To measure how far a robot's 67 mm wheel has rolled, in steps of 12 mm or less, a disc on the inner end of the wheel's shaft interrupts the beam of an optical fork with a 5 mm gap. The shaft is 5.4 mm across with 3.7 mm flats that start at a shoulder and run for 8 mm to its tip, and over those 8 mm both the round and the flats taper by 0.55° a side; from that shoulder the middle of the fork's gap is about 6 mm away, and the fork reaches in from above, through a window in a deck whose top lies 13.5 mm over the shaft's axis and may not be passed. Customers push the part on and pull it off by hand, indoors. Make 40,000 a year.

A step of 12 mm on a girth of 210 mm needs at least 18 slots; I take 20, which gives 10.5 mm. The disc is 26 mm across, so it stays 0.5 mm below the deck's top, and 3 mm thick, with 2 mm of air in all in the fork.

The slots run from 7.2 to 11.4 mm radius and widen from 1 to 1.4 mm. The bars between them are about 1.3 mm at their narrowest. Such bars and a push fit want a tough material, so the part is moulded in black ABS, which blocks the beam. Without draft the slots, the disc's edge and the hub's outside would drag in the mould. They have 0.5°, taken off the plastic toward the shaft's shoulder, the way the socket's core leaves too. On the hub's side that widens the slots, and thins the bars, by about 0.05 mm.

An 8.5 mm hub stops on the shaft's shoulder and so sets the disc within the gap. The socket slips over the shaft with 0.1 mm of play, and its flats drive. Six small crush ribs grip only near the tip. That keeps the force within a hand's reach and spares the hub.

The model, in CadQuery:

```python
"""Encoder disc. Origin amid the disc's free face, z along the shaft toward its shoulder, which is at z = 7.4.
WINDOW_Y and GEARBOX_Y run along the shaft from the robot's middle, to the middle of the fork's gap and to the middle of the shaft."""

import math
import cadquery as cq

WINDOW_Y = 10
GEARBOX_Y = 26.4
DRAFT = 1
PIN_DRAFT = 0.55
SEAT = 0.1
RIB_R = 0.4
RIB_RAMP = 0.8
RIB_PITCH = 2.4
HUB_CRUSH, HUB_GRIP_L = 0.1, 1.6  # full ribs start 1.6 before the chamfer on the shaft's tip; this hub ends sooner, so they grip over 1.3, and the disc goes on and off with about 30 N
SHAFT_D = 5.4
SHAFT_FLATS = 3.7
SHAFT_L = 37
FLAT_L = 8
LEAD_IN = 0.3
DISC_D, DISC_T, DISC_SLOTS, DISC_SLOT_R, DISC_SLOT_W = 26, 3, 20, (7.2, 11.4), (1, 1.4)
HUB_D = 8.6
DISC_DRAFT = 0.5  # on slots, edge and hub, from the free face up: all leave the mould the way the socket's core does
FLAT_Z = SHAFT_L / 2 - FLAT_L
DISC_Y = WINDOW_Y - DISC_T / 2  # amid its window, for an optical fork 14 wide with a gap of 5


def lean(height, degrees=DRAFT):
    """How far a drafted face leans over that height."""
    return height * math.tan(math.radians(degrees))


def two_flats(diameter, flats):
    r, y = diameter / 2, flats / 2
    x = math.sqrt(r**2 - y**2)
    return (
        cq.Workplane("XY")
        .moveTo(-x, -y)
        .lineTo(x, -y)
        .threePointArc((r, 0), (x, y))
        .lineTo(-x, y)
        .threePointArc((-r, 0), (-x, -y))
        .close()
    )


def crush_rib(start, length, taper):
    """A round rib for a socket whose mouth is at z = 0. A ramp leads up to its full height, which it has from start on."""
    foot = start - RIB_RAMP
    return (
        cq.Workplane("XZ")
        .polyline([(0, foot), (RIB_R / 2, foot), (RIB_R + lean(start, taper), start), (RIB_R + lean(length, taper), length), (0, length)])
        .close()
        .revolve(360, (0, 0, 0), (0, 1, 0))
    )


def shaft_socket(length):
    """The room in a hub for the TT output shaft, from its mouth at z = 0: a lead-in, a slip fit whose flats drive, and six crush ribs at the shaft's tip."""
    rib = crush_rib(FLAT_L - LEAD_IN - HUB_GRIP_L, length, PIN_DRAFT).val()
    hub = (
        cq.Workplane("XY")
        .circle(SHAFT_D)
        .extrude(length)
        .cut(two_flats(SHAFT_D + SEAT, SHAFT_FLATS + SEAT).extrude(length, taper=PIN_DRAFT))
        .faces("<Z")
        .edges()
        .filter(lambda e: e.Length() < 2 * SHAFT_D)
        .chamfer(LEAD_IN)
        .union(cq.Workplane("XY").rarray(RIB_PITCH, SHAFT_FLATS - HUB_CRUSH + 2 * RIB_R, 2, 2).eachpoint(rib))
        .union(cq.Workplane("XY").rarray(SHAFT_D - HUB_CRUSH + 2 * RIB_R, 1, 2, 1).eachpoint(rib))
    )
    return cq.Workplane("XY").circle(SHAFT_D - LEAD_IN).extrude(length).cut(hub)


(inner, outer), (narrow, wide) = DISC_SLOT_R, DISC_SLOT_W
length = GEARBOX_Y - FLAT_Z - DISC_Y  # its hub stops on the shoulder of the shaft's flats
slot_outline = (
    cq.Sketch()
    .polygon([(inner, -narrow / 2), (outer, -wide / 2), (outer, wide / 2), (inner, narrow / 2), (inner, -narrow / 2)])
    .vertices()
    .fillet(LEAD_IN)
)
slot = cq.Workplane("XY").placeSketch(slot_outline).extrude(DISC_T, taper=-DISC_DRAFT)
disc = (
    cq.Workplane("XZ")
    .polyline(
        [
            (0, 0),
            (DISC_D / 2, 0),
            (DISC_D / 2 - lean(DISC_T, DISC_DRAFT), DISC_T),
            (HUB_D / 2 - lean(DISC_T, DISC_DRAFT), DISC_T),
            (HUB_D / 2 - lean(length, DISC_DRAFT), length),
            (0, length),
        ]
    )
    .close()
    .revolve(360, (0, 0, 0), (0, 1, 0))
    .cut(cq.Workplane("XY").polarArray(0, 0, 360, DISC_SLOTS).eachpoint(slot.val()))
    .cut(shaft_socket(length).rotate((0, 0, 0), (1, 0, 0), 180).translate((0, 0, length)))
)

result = disc
```
